Each end of our fuse tube needs a hidden cap that joins the conductors to the outer contact cap. One shape should serve both ends: 200,000 a year.

From the tube's end face inward, the seat is 20.45 mm across from 0.7 to 10.5. It then slopes down to 20.05 at 11.3, where the cap must lock. The tube's bore is 15. The outer cap, bore 21.15, is pressed over yours and wants 0.1 interference. It also clamps a 20 mm disc, 0.5 thick, against your end.

Three strips, 5 x 0.16, pass through at 120 degrees with their outer faces 4.7 from the axis. Bumps on them reach in to 3.5. Their ends fold outward to 7.2 radius and are welded on, at 33 A each.

One end centres a 7.2 hub, whose 8 mm flange, 0.8 thick, sits under the outer cap, in an 8.4 hole through that end's disc. At the other, a 0.25 wire pulls 9 N over an edge, and sand is poured in.

The cap carries 100 A and takes spot welds, so it is half-hard copper, silver-plated. It is drawn from strip, with a 0.4 wall.

The bore is 20.40, 0.05 tight on the seat. The outside is 21.2 as drawn and 21.25 when fitted, which gives the outer cap its 0.1. The cap is 12 long, and its last 0.8 is rolled in by 0.2 to lie on the slope.

The floor is dished by 0.3 over 16.5 mm. Folded strips and wire lie in the dish, and the raised land round it clamps the disc. The dish plus the 0.5 disc also makes room for the 0.8 flange.

One window does the rest. Its 7.3 circle centres the hub. Three bays, 5.8 wide, run from the centre out to 4.9, so the bumps pass and each strip has 0.2 for its fold. Between the bays, three webs reach in to the circle; they carry the flange at one end and the wire at the other. Sand goes in through the same opening.

The model, in build123d:

```python
"""Inner cap. z = 0 is the outer face of the raised land; z points into the tube, whose end face lies at 0.7."""

from build123d import *

CONTACT_D = 22.2
CAP_T = 0.5
SEAT_TIGHT = 0.05  # inner cap on the body, on the diameter
CAP_TIGHT = 0.1  # outer cap on the seated inner cap, on the diameter
CAP_D = CONTACT_D - CAP_TIGHT / 2  # outside of the outer cap, within 0.1 of CONTACT_D both loose and pressed on
INNER_D = CAP_D - 2 * CAP_T + CAP_TIGHT - SEAT_TIGHT
INNER_L, INNER_T, INNER_R = 12, 0.4, 1
RIM_L, RIM_IN = 0.8, 0.2  # the rim is rolled into the body's groove
RIM_AT = INNER_L - RIM_L
DISH_D, DISH_H, DISH_RAMP = 16.5, 0.3, 0.7  # takes tabs and wire; the land round it clamps the disc
INNER_FLOOR = [(0, DISH_H), (DISH_D / 2, DISH_H), (DISH_D / 2 + DISH_RAMP, 0), (INNER_D / 2, 0)]
CENTRE_D = 7.3
ELEMENTS = 3
STRIP_OUT = 4.7  # axis to outer face
FOLD_R = 0.2
BAY_W, BAY_R = 5.8, 0.3  # a bay of the inner cap's window for each strip
BAY_OUT = STRIP_OUT + FOLD_R


def pressing(outline, radii, wall):
    """A round shell of one thickness, from the (r, z) corners of its outer face."""
    with BuildPart() as shell:
        with BuildSketch(Plane.XZ):
            with BuildLine():
                FilletPolyline(outline, radius=radii)
                offset(amount=wall, side=Side.LEFT)
            make_face()
        revolve(axis=Axis.Z)
    return shell.part


rolled = True

outer, inner = INNER_D / 2, INNER_D / 2 - INNER_T
with BuildPart() as cap:
    add(pressing([*INNER_FLOOR, (outer, RIM_AT if rolled else INNER_L)], INNER_R, INNER_T))
    if rolled:
        with BuildSketch(Plane.XZ):
            Polygon((inner, RIM_AT), (outer, RIM_AT), (outer - RIM_IN, INNER_L), (inner - RIM_IN, INNER_L), align=None)
        revolve(axis=Axis.Z)
    with BuildSketch():
        Circle(CENTRE_D / 2)  # takes the hub at one end, the sand at the other
        with PolarLocations(BAY_OUT / 2, ELEMENTS):
            RectangleRounded(BAY_OUT, BAY_W, BAY_R)
    extrude(amount=DISH_H + INNER_T, mode=Mode.SUBTRACT)

result = cap.part
```
